In a toy gear motor a double gear idles on the acetal output shaft, 4.8 mm in diameter, and passes motion between two acetal gears. A 10-tooth pinion drives it and it drives a 33-tooth wheel, both 12.25 mm from its axis, module 0.5, 20 degrees. Measured from the seat it turns on, which is 6.9 mm across, the driving pinion can be met up to 2.3 mm, the driven wheel lies from 2.4 to 4.6 mm, and another gear passes at 5.3 mm. The driving pinion's own wheel passes under the gear, 0.6 mm below the seat's face. It carries 30 mN m at up to about 630 rpm, in grease. Pinions in this train are shifted out by 0.4 module and wheels in by as much. The yearly need is 20,000.

The centre distances settle the teeth: 12.25 mm needs 39 on the wheel and 16 on the pinion. Sixteen is also enough to leave about 1 mm of wall between the pinion's roots and a 5 mm bore, which runs on the shaft with 0.2 mm of play.

Both mating gears and the shaft are acetal, so this one is PA6. Unlike plastics wear less on each other than like ones. The pinion's tooth carries 30 / 4 = 7.5 N over 2.2 mm of face. With a form factor of 0.35 that is about 20 MPa, which nylon stands.

The gear is 5.1 mm long, which leaves 0.2 mm of float in the room it has. The wheel is 1.6 mm thick, and the pinion runs on above it past both faces of the wheel it drives.

Wheel and pinion are moulded in one piece. The gate lies in a well 0.6 mm deep in the underside, outside the seat, so its stub can't rub.

The model, in CadQuery:

```python
"""Second gear.

Heights are those in the motor's case: the face of the seat is z = 33.3, and the gear is drawn 0.1 above it, midway in its float."""

import math
import cadquery as cq

GEAR_SEAM = 30.5
RUNNING = 0.2  # play in moulded bearings
MODULE, PRESSURE_ANGLE, SHIFT, BACKLASH = 0.5, 20, 0.4, 0.08
STAGES = ((9, 33), (10, 39), (16, 33), (10, 39))
PINION, WHEEL = 0, 1
ADDENDA = ((0.85, 1), (0.9, 1.25), (0.95, 1.25), (0.9, 1.25))  # in modules; long teeth stay in mesh through the bearings' play
TIP_ROOM = 0.2
FACES, LAYER_GAP = (1.5, 1.6, 2.2, 4.8), 0.7  # the gap is wider than the gears can float
LAYERS = [GEAR_SEAM + (k + 1) * LAYER_GAP + sum(FACES[:k]) for k in range(4)]  # underside of each wheel
GEAR_FLOAT = 0.1
GEAR_LEAD_IN = 0.15
GATE_WELL_D, GATE_WELL = 1.8, 0.6  # each wheel's gate lies sunk in its underside, clear of what passes below
GATE_RADII = (4.6, 4.6, 4.6, 6.2)
SPINDLE_D = 4.8


def polar(r, degrees):
    return (r * math.cos(math.radians(degrees)), r * math.sin(math.radians(degrees)))


def level(z):
    return cq.Workplane("XY", origin=(0, 0, z))


def teeth(stage, member, z, on_x=True):
    """Involute outline of a stage's pinion or wheel, with a tooth (or else a gap) on +x. Pinions are shifted out, wheels in."""
    count, shift = STAGES[stage][member], SHIFT if member == PINION else -SHIFT
    addendum, dedendum = ADDENDA[stage][member], ADDENDA[stage][1 - member] + TIP_ROOM
    alpha, pitch_r = math.radians(PRESSURE_ANGLE), MODULE * count / 2
    base, tip, root = pitch_r * math.cos(alpha), pitch_r + MODULE * (addendum + shift), pitch_r - MODULE * (dedendum - shift)
    thickness = MODULE * (math.pi / 2 + 2 * shift * math.tan(alpha)) - BACKLASH / 2
    involute = lambda a: math.tan(a) - a
    half = lambda r: math.degrees(thickness / (2 * pitch_r) + involute(alpha) - involute(math.acos(min(1, base / r))))
    start = base if base > root + 0.05 else root
    between, step = 0.6 * start + 0.4 * tip, 360 / count
    first = 0 if on_x else 0.5 * step
    outline = level(z).moveTo(*polar(start, first - half(start)))
    for k in range(count):
        middle = first + k * step
        outline = (
            outline.threePointArc(polar(between, middle - half(between)), polar(tip, middle - half(tip)))
            .lineTo(*polar(tip, middle + half(tip)))
            .threePointArc(polar(between, middle + half(between)), polar(start, middle + half(start)))
        )
        if start > root:
            outline = outline.lineTo(*polar(root, middle + half(start)))
        outline = outline.lineTo(*polar(root, middle + step - half(start)))
        if start > root and k < count - 1:
            outline = outline.lineTo(*polar(start, middle + step - half(start)))
    return outline.close()


def bore_with_lead_in(d, bottom, top):
    return (
        cq.Workplane("XZ")
        .polyline([(0, bottom), (d / 2 + GEAR_LEAD_IN, bottom), (d / 2, bottom + GEAR_LEAD_IN), (d / 2, top), (0, top)])
        .close()
        .revolve(360, (0, 0, 0), (0, 1, 0))
    )


def gate_well(stage):
    return level(LAYERS[stage]).center(GATE_RADII[stage], 0).circle(GATE_WELL_D / 2).extrude(GATE_WELL, taper=15)


stage = 1
bore = SPINDLE_D + RUNNING

wheel_top = LAYERS[stage] + FACES[stage]
top = LAYERS[stage + 2] - GEAR_FLOAT

result = (
    teeth(stage, WHEEL, LAYERS[stage]).extrude(FACES[stage])
    .union(teeth(stage + 1, PINION, wheel_top).extrude(top - wheel_top))
    .cut(bore_with_lead_in(bore, LAYERS[stage], top))
    .cut(gate_well(stage))
)
```
